We need a cover for the rear opening of a spirit level's beam, with a push button in it and a circuit board behind. In mm from the opening's centre, seen from outside: x right, y up, z out from the beam's mid-plane.

The web lies at z 15 within y ±19.5 and falls to z 12 at y ±28.8, where the flange begins with a 0.8 round; its flank slopes out from there to y ±31.5 at z 18. The opening is 63 x 36. To the left another cover ends on x = −55.1 + 0.577y, turning back below y −19.5; to the right the web is bare. Covers finish at z 17.5.

The web has 6.6 holes at (−55.4, −14), (39.2, −14), (−39.2, 14) and (55.4, 14). Tapping screws, 2.9 mm, arrive on those axes from the front cover, which meets yours at z 0, and reach z 10.4.

The board's outer face is at z 8, with 2.4 holes at x ±16 for 2.2 mm screws. The button's key is 14 across, at the centre. Thumb pushes land on the board. Quantity: 30,000 yearly.

One ABS injection moulding covers the opening, holds the board and receives the front cover's screws.

The skin is 2.5 mm thick and follows the web's slope, so it ends at the common face height. Its back edge is relieved to clear the round at the flange. The left edge is square and leaves 0.2 mm to the next cover; the right edge, which meets bare web, is bevelled over 3 mm.

Four 6.2 mm bosses go through the web's holes and run to the mid-plane. They locate the panel, and their 2.4 mm pilots take the screws without breaking through the outside.

Two 5 mm bosses, 7 mm long, set the board at its height. The screws there hold the board against the push of a thumb, so the panel and board keep their spacing and the button its stroke.

The key's hole is 14.6 mm, 0.3 mm clear all round, so the key doesn't rub.

The model, in CadQuery:

```python
"""Button panel."""

from itertools import pairwise
from math import radians, tan
import cadquery as cq

LENGTH, HEIGHT, WIDTH = 610, 74, 36
CAP_L = 17.5
END, TOP, SIDE = LENGTH / 2 - CAP_L, HEIGHT / 2, WIDTH / 2
DRAFT = 0.6
GAP = 0.1
FIT = 0.15
SLANT = tan(radians(30))  # all slanted edges
NECK_Y, NECK_Z, CREASE_Y, WEB_Z = 28.8, 12, 19.5, 15
BEVEL = (WEB_Z - NECK_Z) / (NECK_Y - CREASE_Y)
SKIN = 2.5
COVER_Y = 29.2
FACE_Z = WEB_Z + SKIN
COVER_BEVEL, COVER_LAND = 3, 0.6
COVER_RELIEF = 0.8
BAY_EDGE = 38
RIGHT_EDGE = 150
SEAT_Z = 14.6
BOSS_D = 6.2
PILOT_D = 2.4
BAY_X, BAY_SCREW_X, BAY_SCREW_Y = 95, 47.3, 14
BAY_SCREWS = [(s * BAY_SCREW_X - t * BAY_SCREW_Y * SLANT, t * BAY_SCREW_Y) for s, t in ((-1, -1), (1, -1), (1, 1), (-1, 1))]
BOARD_T = 1.6
BOARD_Z = 6.4
BOARD_SCREW_X = 16
BOARD_BOSS_D, BOARD_PILOT_D = 5, 1.8
BUTTON_D = 14
BUTTON_ROOM = WEB_Z - BOARD_Z - BOARD_T


def both_ways(points):
    """A half outline and its mirror image in y."""
    return points + [(x, -y) for x, y in reversed(points)]


def web_z(y):
    return WEB_Z - BEVEL * max(abs(y) - CREASE_Y, 0)


def chevron(x, knee, y):
    """Where a slanted edge through x lies at the height y; it turns back at its knee."""
    return x - SLANT * (2 * knee - y if y / knee > 1 else y)


COVER_FACE = [(web_z(COVER_Y) + SKIN, COVER_Y), (FACE_Z, CREASE_Y)]
COVER_BACK = [(COVER_FACE[0][0] - COVER_RELIEF, COVER_Y), (web_z(NECK_Y - COVER_RELIEF), NECK_Y - COVER_RELIEF), (WEB_Z, CREASE_Y)]


def skin(*edges):
    """The sheet that lies on a web, cut off at slanted edges (x, knee, the way cut off, bevel)."""
    over = 2 * SKIN - COVER_LAND
    sheet = (
        cq.Workplane("ZY")
        .polyline(both_ways(COVER_BACK) + both_ways(COVER_FACE)[::-1])
        .close()
        .extrude(END, both=True)
    )
    for x0, knee, way, bevel in edges:
        corners = [cq.Vector(chevron(x0, knee, y), y, web_z(y)) for y in (-TOP, -CREASE_Y, CREASE_Y, TOP)]
        for a, b in pairwise(corners):
            outline = (
                cq.Workplane(cq.Plane(a, (way, 0, 0), (0, -way, 0)))
                .polyline([(0, -1), (LENGTH, -1), (LENGTH, over), (-2 * bevel, over), (0, COVER_LAND)])
                .close()
                .val()
            )
            sheet = sheet.cut(cq.Workplane(obj=cq.Solid.extrudeLinear(outline, [], b - a)))
    return sheet


def pegs(places, z, d, height):
    """Drafted round pegs that start at the level z and narrow upwards, or downwards for a negative height."""
    length = abs(height)
    peg = cq.Solid.makeCone(
        d / 2,
        d / 2 - length * tan(radians(DRAFT)),
        length,
        cq.Vector(0, 0, z),
        cq.Vector(0, 0, 1 if height > 0 else -1),
    )
    return cq.Workplane("XY").pushPoints(places).eachpoint(lambda loc: peg.moved(loc))


def screwed(cover, places):
    """Bosses with pilot holes that reach to the middle of the frame."""
    return cover.union(pegs(places, WEB_Z, BOSS_D, -WEB_Z)).cut(pegs(places, 0, PILOT_D, SEAT_Z))


def bay_cover():
    return skin((BAY_EDGE - BAY_X, CREASE_Y, -1, COVER_BEVEL), (RIGHT_EDGE - GAP - BAY_X, -CREASE_Y, 1, 0))


BOARD_SCREWS = [(-BOARD_SCREW_X, 0), (BOARD_SCREW_X, 0)]

panel = (
    screwed(bay_cover(), BAY_SCREWS)
    .mirror("YZ")
    .union(pegs(BOARD_SCREWS, WEB_Z, BOARD_BOSS_D, -BUTTON_ROOM))
    .cut(pegs(BOARD_SCREWS, BOARD_Z + BOARD_T, BOARD_PILOT_D, BUTTON_ROOM))
    .cut(cq.Workplane("XY").circle(BUTTON_D / 2 + 2 * FIT).extrude(SIDE))
)

result = panel
```
